Design the shaft that drives a dry scroll pump's orbiting scroll at 1,800 rpm. Distances are in mm behind the housing's front face.

The scroll runs on two bearings of 20 bore, at 20 to 48, on an axis 6.5 off the shaft's. Mounted in its hub, they must slide on against a 6 mm shim. The scroll pulls forward with 1,350 N; 3.1 kg orbits, centred at 14.

Two bearings of 25 bore and their spacer fill 100 to 146; one of 17 bore sits at 284 to 296. A counterweight (bore 34, 10 mm key opposite the throw) comes from the front, to 54 to 95. From the rear come the motor's rotor (bore 20, 185 to 245) and a balance weight (bore 19, 245 to 277), with 6 mm keys on the throw's side.

Peak torque is 4.2 N m. Customers replace the bearings. Volume: 400 a year.

Every seat can be reached from one end or the other, so the shaft is one piece, turned from bar. The crank pin is milled, then ground with the seats. No wheel can grind a sharp corner, and shim, counterweight, rotor and balance weight would ride on the radius that it leaves. So the ground diameters have a relief 2 mm wide and 0.2 mm deep at 54, 95, 185 and 245, turned with corners of 0.2 mm radius at most, and these pieces seat flat. At 100 and 284 the bearings' own rounded corners clear a ground radius of up to 0.5 mm. 42CrMo4 at 34 HRC resists scoring when bearings are pulled off and replaced.

The pin is ground to 19.979 to 19.988 mm. The bores of the scroll's bearings may be up to 0.010 mm undersize, and on a pin of 20.00 mm they would then be that much too tight; this size leaves 0.002 to 0.021 mm of play, so they surely slide on. The orbiting mass pulls with 3.1 kg × 0.0065 m × (188.5/s)² = 716 N, 40 mm in front of the pin's root, where the relief leaves 19.58 mm: 716 × 40 / 737 mm³ = 39 MPa. An M6 thread in the pin's end takes the screw that holds the scroll against the 1,350 N.

Pin and throw need 2 × (6.5 + 10) = 33 mm, so the counterweight passes over them to its 34 mm seat. It stops at a 38 mm collar. An M25 x 1.5 thread takes the nut that clamps the main bearings against the collar's other side. Behind it the diameters fall from 22.8 to 20, 19 and 17 mm, so each piece slides past the seats that are not its own.

The model, in build123d:

```python
"""Crankshaft. z runs forward from the housing's front face, so places behind it are negative; the throw is toward +y."""

import math
from build123d import *

PITCH = {3: 0.5, 4: 0.7, 5: 0.8, 6: 1, 8: 1.25}
COARSE_RELIEF = 3
WRAP_PITCH = 22
WRAP_T = 4.5
ORBIT = WRAP_PITCH / 2 - WRAP_T
HUB_END = -48
MAIN_BEARING = (25, 52, 15)
MAIN_BEARING_Z = (-146, -100)
CRANK_BEARING, TAIL_BEARING, TAIL_BEARING_Z = (20, 47, 14), (17, 40, 12), -296  # 7204, 6203
WEIGHT_Z = (-95, -54)
WEIGHT_SEAT = 34
TAIL_WEIGHT_Z = (-277, -245)
TAIL_WEIGHT_SEAT = 19
MOTOR_Z = (-245, -185)
MOTOR_SEAT = 20
SHAFT_TIGHT = 0.01
PIN_D = CRANK_BEARING[0] - 0.016  # ground to 19.979 to 19.988, so that the scroll's bearings slide on
GRIND_RELIEF, GRIND_DEPTH = 2, 0.2  # width and depth of the reliefs where pieces seat on a shoulder
ALONG_Y = Plane.ZX
CUT = Mode.SUBTRACT
MIDDLE = [(0, 0)]


def turned(outline, on=Plane.XY, mode=Mode.ADD):
    """An outline of (radius, height), revolved about the plane's normal; a third size rounds that corner."""
    with BuildSketch(Plane(on.origin, on.x_dir, -on.y_dir)) as half:
        Polygon(*(corner[:2] for corner in outline), align=None)
        for r, z, radius in (corner for corner in outline if len(corner) == 3):
            fillet(half.vertices().sort_by_distance((r, z, 0))[0], radius)
    revolve(half.sketch, Axis(on.origin, on.z_dir), mode=mode)


def rod(d, z0, z1, spots=MIDDLE, on=Plane.XY, mode=Mode.ADD):
    with BuildSketch(on.offset(z0)) as circles:
        with Locations(*spots):
            Circle(d / 2)
    extrude(circles.sketch, z1 - z0, dir=on.z_dir, mode=mode)


def bore(d, z0, z1, spots=MIDDLE, on=Plane.XY):
    rod(d, z0, z1, spots, on, CUT)


def tapped(m, mouth, end, spots=MIDDLE, on=Plane.XY):
    """Blind threads, drilled three pitches deeper than they are tapped."""
    bore(m, mouth, end, spots, on)
    bore(round(m - PITCH[m] + 0.01, 1), end, end + math.copysign(3 * PITCH[m], end - mouth), spots, on)


def stud(d, pitch, shoulder, tip, relief):
    """An outside thread with a relief at its shoulder and a chamfer at its tip."""
    way, root = math.copysign(1, tip - shoulder), round(d / 2 - 0.7 * pitch, 1)
    turned([(0, shoulder), (root, shoulder), (root, shoulder + way * relief), (d / 2, shoulder + way * relief), (d / 2, tip - way * (d / 2 - root)), (root, tip), (0, tip)])


def centre_hole(d, face, way):
    turned([(0, face), (d / 2, face), (0, face + way * d / 2 * math.sqrt(3))], mode=CUT)


KEY, ROTOR_KEY, TAIL_KEY = (10, 8, 32, 5), (6, 6, 40, 3.5), (6, 6, 20, 3.5)  # DIN 6885: width, height, length, depth in the shaft
CRANK_END = HUB_END + 2 * CRANK_BEARING[2]
LOCK_THREAD_Z, CRANK_CENTRES = (MAIN_BEARING_Z[0] - 14, MAIN_BEARING_Z[0]), 4
CRANK_SEATS = [(MAIN_BEARING[0] + SHAFT_TIGHT, LOCK_THREAD_Z[1] + COARSE_RELIEF, MAIN_BEARING_Z[1]), (MOTOR_SEAT - 0.01, MOTOR_Z[0], MOTOR_Z[1] - GRIND_RELIEF),
               (TAIL_BEARING[0] + SHAFT_TIGHT, TAIL_BEARING_Z - 1, TAIL_BEARING_Z + TAIL_BEARING[2])]
WEIGHT_SEATS = [(WEIGHT_SEAT - 0.03, WEIGHT_Z[0] + GRIND_RELIEF, WEIGHT_Z[1]), (TAIL_WEIGHT_SEAT - 0.03, TAIL_BEARING_Z + TAIL_BEARING[2], MOTOR_Z[0] - GRIND_RELIEF)]  # ground too
SEAT_RELIEFS = [(d - 2 * GRIND_DEPTH, z, z + GRIND_RELIEF) for d, z in
                ((WEIGHT_SEATS[0][0], WEIGHT_Z[0]), (CRANK_SEATS[1][0], MOTOR_Z[1] - GRIND_RELIEF), (WEIGHT_SEATS[1][0], MOTOR_Z[0] - GRIND_RELIEF))]
KEYWAYS = [(KEY, WEIGHT_SEAT, WEIGHT_Z, -1), (ROTOR_KEY, MOTOR_SEAT, MOTOR_Z, 1), (TAIL_KEY, TAIL_WEIGHT_SEAT, TAIL_WEIGHT_Z, 1)]

steps = [(38, MAIN_BEARING_Z[1], WEIGHT_Z[0]), (22.8, MOTOR_Z[1], LOCK_THREAD_Z[0])]
with BuildPart() as shaft:
    for d, z0, z1 in steps + CRANK_SEATS + WEIGHT_SEATS + SEAT_RELIEFS:
        rod(d, z0, z1)
    stud(MAIN_BEARING[0], 1.5, CRANK_SEATS[0][1], LOCK_THREAD_Z[0], COARSE_RELIEF)
    rod(PIN_D - 2 * GRIND_DEPTH, WEIGHT_Z[1], WEIGHT_Z[1] + GRIND_RELIEF, [(0, ORBIT)])
    rod(PIN_D, WEIGHT_Z[1] + GRIND_RELIEF, CRANK_END - 0.5, [(0, ORBIT)])
    ends = shaft.edges().filter_by(GeomType.CIRCLE).sort_by(Axis.Z)
    chamfer([ends[0], ends[-1]], 0.8)
    centre_hole(CRANK_CENTRES, CRANK_SEATS[-1][1], 1)
    centre_hole(CRANK_CENTRES, CRANK_END - 0.5, -1)
    tapped(6, CRANK_END, CRANK_END - 14, [(0, ORBIT)])
    for (width, _, length, depth), d, zs, side in KEYWAYS:
        with BuildSketch(ALONG_Y.offset(side * (d / 2 - depth))):
            with Locations((sum(zs) / 2, 0)):
                SlotOverall(length, width)
        extrude(amount=side * depth, mode=CUT)

result = shaft.part
```
